The control cabinet hangs on the right side of the breaker's frame, and its upper edge needs something to hold on to. Span the gap between the front and rear posts, 2,080 mm from face to face, with the top level with theirs and the outer side flush with their outer faces.

Two M12 bolts come through the cabinet's back, 28 mm below the posts' tops. They sit 290 and 1,420 mm from the front post. Round spacers, 40 mm across, stand between cabinet and frame at each bolt and need full support. The nuts go on from inside the frame.

Allow 170 kg for the cabinet with its controls, centred 310 mm out from the posts' outer faces. With the lower bolts 772 mm further down, each upper bolt is pulled outward with 170 x 9.81 x 310 / 772 / 2 = 335 N, and carries 420 N of weight. Outdoor use, 300 a year.

The bolts pull outward and down along a 2 m span, so the tie needs depth in both directions. An equal angle gives that in one sawn piece: 50 x 50 x 6 mm S235, 2,080 mm long.

One leg hangs down, flush with the posts' outer faces, and takes the spacers. They reach from 8 to 48 mm below the top, so a 50 mm leg just supports them fully; on a 45 mm leg they would overhang. The other leg points inward along the top and resists the outward pull. With the corner up, the angle can't hold water.

The two 13.5 mm holes are drilled in a jig. Between the nut's corners and the upper leg nearly 12 mm stays free for a spanner.

The tie is welded between the posts and galvanised with the frame.

The part in CadQuery (millimetres):

```python
"""Cabinet tie. Its z runs down from the posts' tops, its y inward from their outer faces, and its x from the middle of the span toward the front post."""

import cadquery as cq

CLEARANCE = {4: 4.5, 5: 5.5, 6: 6.6, 8: 9, 10: 11, 12: 13.5, 16: 18, 20: 22}
FRAME_Y = 1150
FRAME_TOP = 2090
LEG_GAUGE = 60
POST = 100
POST_Y = FRAME_Y - LEG_GAUGE
SPAN_Y = POST_Y - POST / 2
RAIL_Z = 1290
TIE, TIE_T = 50, 6
CABINET_BOLTS = [(y, z) for y in (-750, 380) for z in (RAIL_Z, FRAME_TOP - 28)]


def angle_section(size, wall):
    return [(0, 0), (size, 0), (size, wall), (wall, wall), (wall, size), (0, size)]


carries_cabinet = True

tie = cq.Workplane("YZ").polyline(angle_section(TIE, TIE_T)).close().extrude(SPAN_Y, both=True)
if carries_cabinet:
    holes = (
        cq.Workplane("XZ")
        .pushPoints([(-y, FRAME_TOP - z) for y, z in CABINET_BOLTS if z != RAIL_Z])
        .circle(CLEARANCE[12] / 2)
        .extrude(-TIE_T)
    )
    tie = tie.cut(holes)

result = tie
```
